When an outboard motor is tilted out of the water, something has to hold it there. That is this part: a strut which the user swings onto a fixed stud.

It turns on an 8 mm bush on the motor's swivel bracket. The stud is on the clamp bracket and is 10 mm across. At full tilt their centres are 112.6 mm apart. The motor may settle back until they are 103 mm apart, but no further. The strut must not slide off the stud sideways.

There is a 9.6 mm gap between the swivel bracket's side and the clamp bracket. The bush's 2 mm head and a bolt head share it. The stud stops 0.6 mm short of the swivel bracket.

With jolts on a trailer the load is 600 N along the strut. It is wet with salt water. Yearly need: 5,000.

A flat strut fits the narrow gap, so I stamp it from 304 stainless sheet, 3.04 mm thick, and tumble the edges. It needs no paint, which the stud would wear off.

The end face is 104 mm from the pivot. With the stud's 5 mm radius the centres settle at 109 mm. That leaves 3.6 mm to swing the strut in at full tilt, and stays well above the 103 mm limit.

On one side a lip runs 7 mm past the end face. It reaches beyond the stud's centre, stops the swing in the right place and keeps the strut from sliding off that way.

The shank is 10.2 mm wide. Over 104 mm it would buckle at about 4,200 N, seven times the load. The pivot hole is 8.2 mm, in a rounded head 18 mm wide.

CAD program (CadQuery, mm):

```python
"""Tilt prop."""

import cadquery as cq

PROP_T = 3.04
PIVOT_HOLE = (0, 0, 8.2)
HEAD_R = 9
# corners below the round head: x, y, corner radius
TILT_PROP = [(9, -6, 8), (4.5, -14, 12), (4.5, -92, 10), (9, -100, 4), (9, -111, 1.5), (5.2, -111, 1.5), (5.2, -104, 3), (-5.7, -104, 1.5), (-5.7, -8, 3), (-9, -4, 4)]

u, v, d = PIVOT_HOLE

sheet = (
    cq.Workplane("XY")
    .moveTo(-HEAD_R, 0)
    .threePointArc((0, HEAD_R), (HEAD_R, 0))
    .polyline([(x, y) for x, y, _ in TILT_PROP], includeCurrent=True)
    .close()
    .moveTo(u, v)
    .circle(d / 2)
    .extrude(PROP_T)
)

for x, y, r in TILT_PROP:
    corner = cq.selectors.NearestToPointSelector((x, y, PROP_T / 2))
    sheet = sheet.edges("|Z").edges(corner).fillet(r)

result = sheet
```
